Each side door of a cleaning robot is held by a soft draw latch that hooks over a headed M4 pin in the body behind it, and this part holds that pin, sunk so that nothing sticks out. The body's 3 mm ABS side wall has a notch 38 mm high that runs 64 mm back from its front edge, and its forming tool can't make a recess there; the pin stands 34 mm from that edge at mid-height, on a floor 10 mm below the outer face, level with the door's own recess. Allow 100 N of pull toward the door; a tyre turns 21 mm inside the outer face, and 2,000 are needed a year.

The wall has a notch but can't have a floor, so I make the floor as a small tray and bond it behind the wall. ABS bonds well to the ABS wall, and moulding gives the floor, sides and flange in one shot.

The tray is 64 mm long and 38 mm high inside, like the notch, and open at the front so that the latch runs in from the door. Its walls are 2.5 mm thick and lean 5°, which also lets it leave the tool. The floor's underside is then 12.5 mm below the outer face, and 8.5 mm remain for the pin's nut before the tyre.

An 8 mm flange on three sides carries the bond, about 1,390 mm². The latch's 100 N puts 0.07 MPa of shear on it. The pin's hole is 4.5 mm. The shape is the same either way up, so one tool serves both sides of the robot.

The part in CadQuery (millimetres):

```python
"""Keeper pocket. Carries the latch's recess on into the rear housing, which a forming tool can't undercut"""

import cadquery as cq

CLEAR = {3: 3.4, 4: 4.5, 5: 5.5, 6: 6.6, 8: 9}  # ISO 273 medium
WALL, SEAM = 3, 2
STEP = 10  # depth of the recess's floor below the outer face, which is z = 0
DOOR_Y = (-398, -46)
LATCH_POCKET = (-136, 20, 38)
KEEPER_Y = -10

length, top = LATCH_POCKET[1] - DOOR_Y[1] - SEAM, -WALL - 0.1


def keeper_recess(grow, depth=None):
    outline = (
        cq.Sketch()
        .rect(2 * (length + grow), LATCH_POCKET[2] + 2 * grow)
        .vertices()
        .fillet(5 + grow)
    )
    return (
        cq.Workplane("XY", origin=(0, 0, top))
        .placeSketch(outline)
        .extrude(-(depth or STEP + top + grow), taper=5)
    )


# Open toward the door, at x = 0.
door_side = (
    cq.Workplane("XY", origin=(0, 0, top))
    .transformed(rotate=(0, 87, 0))
    .rect(200, 200)
    .extrude(-100)
)

screw_hole = (
    cq.Workplane("XY", origin=(KEEPER_Y - DOOR_Y[1] - SEAM, 0, -STEP - 4))
    .circle(CLEAR[4] / 2)
    .extrude(5)
)

result = (
    keeper_recess(2.5)
    .union(keeper_recess(8, 2.5))
    .cut(keeper_recess(0))
    .cut(door_side)
    .cut(screw_hole)
)
```
